The lower of two half-circle tracks steadies a carriage that swings a person's arm. The upper track carries most of the weight.

Datum: the arc's centre, in the plane of the end plates' outer faces, at the track's underside. Three grooved wheels run on its edges, touching at radii of 224 mm outside and 186 mm inside; the grooves are 3.2 mm wide. Each end plate offers two M4 threads, 16 mm up, 195 and 215 mm from the centre.

Stop pins on M4 screws, 196 mm from the centre, must be settable at 25.6°, 45.6° and 75.6° from the middle. Each may take 56 N. The carriage presses inward with about 15 N. The same piece should fit the left and the right arm. Quantity: 4 a year.

The wheels' grooves call for 3 mm sheet, and both edges are running surfaces, so a laser-cut half ring gives the whole track in one cut. The largest load is the 56 N on a stop, which is 11 N m about the centre. Even if one section of 38 x 3 mm took all of that, it would see 15 MPa, and this sheet yields at about 190, so strength isn't the question. 5052-H32 is chosen because it folds without cracking.

Each end needs an upright face for its plate. I fold up a tab 24 mm high at each end, with a 4 mm inside radius. Both fold lines lie on one straight line, so a single stroke of the brake makes both tabs and keeps them in one plane. Their holes are drilled afterwards, so the fold's scatter doesn't move them.

The stop holes are drilled in mirrored pairs, six in all, so one arc fits either arm. The piece is too long to tumble, and its edges are broken by hand, lightly, because the wheels run on them.

The part in build123d (millimetres):

```python
"""Lower arc."""

import math
from build123d import *

SWING_SETTINGS = (15, 35, 65)  # from the middle: the swing's front pin has all three, its rear pin the first two
SHEET_T, SHEET_R = 3, 4  # thin plates and their inside bend radius
CORNER_R = 3
ARC_R = 224
ARC_W = 38
END_Y = ARC_R - ARC_W / 2
TAB_H = 24
TAB_SCREW_Z = 16
TAB_SCREWS = (10, -10)
BUFFER_D = 12
BUFFER_R = ARC_R - 28
UNDER_HALF_W = 30
BUFFER_LEAD = math.degrees(math.asin((UNDER_HALF_W + BUFFER_D / 2) / BUFFER_R))  # from the carriage's middle to the pin that it meets
CLEAR = {2.5: 2.9, 3: 3.4, 4: 4.5, 5: 5.5}


def polar(radius, angle):
    return radius * math.cos(math.radians(angle)), radius * math.sin(math.radians(angle))


def bend_section(centre, radius, thickness, start, plane=Plane.XZ):
    """A quarter ring: the section of a square bend, from the angle start."""
    with BuildSketch(plane) as ring:
        with Locations(centre):
            Circle(radius + thickness)
            Circle(radius, mode=Mode.SUBTRACT)
        with Locations(Pos(*centre) * Rot(0, 0, start)):
            Rectangle(2 * (radius + thickness), 2 * (radius + thickness), align=Align.MIN, mode=Mode.INTERSECT)
    return ring.sketch


TAB_FOLD = SHEET_T + SHEET_R
TAB_Y = [math.sqrt(r * r - TAB_FOLD ** 2) for r in (ARC_R - ARC_W, ARC_R)]
BUFFER_HOLES = [polar(BUFFER_R, k * (end + BUFFER_LEAD)) for end in SWING_SETTINGS for k in (1, -1)]


def lower_arc_flat():
    with BuildSketch() as flat:
        Circle(ARC_R)
        Circle(ARC_R - ARC_W, mode=Mode.SUBTRACT)
        with Locations((TAB_FOLD, 0)):
            Rectangle(ARC_R, 3 * ARC_R, align=(Align.MIN, Align.CENTER), mode=Mode.INTERSECT)
    return flat.sketch


width = TAB_Y[1] - TAB_Y[0]
with BuildPart() as arc:
    extrude(lower_arc_flat(), amount=SHEET_T)
    with Locations(*BUFFER_HOLES):
        Hole(CLEAR[4] / 2)
    for k in (1, -1):
        middle = k * sum(TAB_Y) / 2
        extrude(bend_section((TAB_FOLD, TAB_FOLD), SHEET_R, SHEET_T, 180, Plane.XZ.offset(-middle)), amount=width / 2, both=True)
        with BuildSketch(Plane.YZ) as tab:
            with Locations((middle, TAB_FOLD)):
                Rectangle(width, TAB_H - TAB_FOLD, align=(Align.CENTER, Align.MIN))
            fillet(tab.vertices().group_by(Axis.Y)[-1], CORNER_R)
            with Locations(*[(k * END_Y + y, TAB_SCREW_Z) for y in TAB_SCREWS]):
                Circle(CLEAR[4] / 2, mode=Mode.SUBTRACT)
        extrude(amount=SHEET_T)

result = arc.part
```
